Please draw the tie between the two end caps of a robot's cross beam. Each cap is held to the beam by only one screw and could turn about that screw when the head is handled; the tie should prevent this. It bears no blade load.

Datum: the beam's middle, on the caps' flat tops.
- Each cap has two M3 threads, 20 and 33 mm from the middle, all four in one line.
- At the middle, level with the caps, a printed frame takes a 2.2 mm tapping screw.
- Blade carriers pass 4.5 mm above the caps' tops. M3 button heads are 1.65 mm high.
- The caps are 15 mm deep under the line of screws, which lies 9 mm from their front edge.

One a year, dry indoor use.

Height decides this part. Of the 4.5 mm under the carriers the screw heads take 1.65, so a 2 mm strip leaves 0.85 mm clear.

It is a plain flat strip, laser-cut from 2 mm aluminium 5052, with no bends. Two screws in each cap stop it from turning, and the small screw in the middle ties the strip to the frame as well.

Length is 76 mm, which leaves 3.3 mm of metal beyond the outer holes. Width is 8 mm: 2.3 mm on each side of a 3.4 mm hole, and well within the caps' tops. The ends are full rounds, so no corner sticks out where leads and hands pass.

The part in CadQuery (millimetres):

```python
"""Strap."""

import cadquery as cq

CLEAR = {2: 2.4, 2.2: 2.5, 2.9: 3.2, 3: 3.4, 3.5: 3.9, 4: 4.5, 5: 5.5}
STRAP_HALF = 38
STRAP_W = 8
STRAP_T = 2
STRAP_SCREWS = (-33, -20, 20, 33)


strap = (
    cq.Workplane("XY")
    .slot2D(2 * STRAP_HALF, STRAP_W)
    .extrude(STRAP_T)
    .cut(
        cq.Workplane("XY")
        .pushPoints([(x, 0) for x in STRAP_SCREWS])
        .circle(CLEAR[3] / 2)
        .extrude(STRAP_T)
    )
    .cut(cq.Workplane("XY").circle(CLEAR[2.2] / 2).extrude(STRAP_T))
)

result = strap
```
